An automated guided vehicle has a front and a rear floor plate with an open motor bay between them. This part ties the two floors together on one side and carries a bridge plate above. Datum: middle of the bay, top face of the floors.

- The floors begin 78 mm either side of the middle. Each has a locating slot, 20.2 × 6.2 mm, centred 112 mm from the middle.
- The bridge plate's underside is 52 mm up. It reaches 100 mm either way and has like slots 32 mm either side of the middle.
- A 60 mm square motor passes crosswise through the part at the middle. Its top rises to 22 mm above the datum at full travel.
- A battery strap's foot begins 159 mm from the middle.
- Worst bending across the bay: 60 N·m.
- Dry indoor use; 600 a year.

The part works as a beam on edge, so I cut it from 6 mm S235 plate by laser and weld it into the frame. No bends are needed. Tenons 20 mm long and 5 mm high drop into the floor and bridge slots and locate it for welding.

The motor needs an opening. It is 88 mm wide and 32 mm high, which leaves 10 mm over the motor at full travel. That leaves a strip 20 mm high: 60,000 N·mm / (6 × 20² / 6 mm³) = 150 MPa, below the 235 MPa yield even if the bridge gives no help. The opening's upper corners have a 10 mm radius, because the bending is high there.

The rail is 300 mm long, so it overlaps each floor by 72 mm and ends 9 mm short of the strap. Beyond the bridge its top slopes down to 16 mm, since it has nothing above to carry and the bending fades.

The model, in build123d:

```python
"""Rail, drawn lying flat: x = 0 is the middle of the bay, y = 0 the top face of the floors, and y points up.

FLOOR_Z, ARCH_Z and BRIDGE_Z are heights above the ground that the vehicle stands on.
"""

from build123d import *

PLATE_T = 6
FLOOR_Z = 82
FLOOR_TOP = FLOOR_Z + PLATE_T
RAIL_X = 150
RAIL_END_H = 16
ARCH_X = 44
ARCH_Z = 120
BRIDGE_Z = 140
EAR_X = 100
TENON_L = 20
TENON_H = 5
RAIL_FOOT_X = 112
RAIL_HEAD_X = 32
SIDES = (-1, 1)


def tenons(points):
    """Tenons on level edges of the sketch that is being drawn."""
    with Locations(*points):
        Rectangle(TENON_L, 2 * TENON_H)


height = BRIDGE_Z - FLOOR_TOP
with BuildPart() as rail:
    with BuildSketch():
        Polygon((-RAIL_X, 0), (RAIL_X, 0), (RAIL_X, RAIL_END_H), (EAR_X, height), (-EAR_X, height), (-RAIL_X, RAIL_END_H), align=None)
        tenons([(end * x, y) for end in SIDES for x, y in ((RAIL_FOOT_X, 0), (RAIL_HEAD_X, height))])
        RectangleRounded(2 * ARCH_X, 2 * (ARCH_Z - FLOOR_TOP), 10, mode=Mode.SUBTRACT)  # over the motor
    extrude(amount=PLATE_T / 2, both=True)

result = rail.part
```
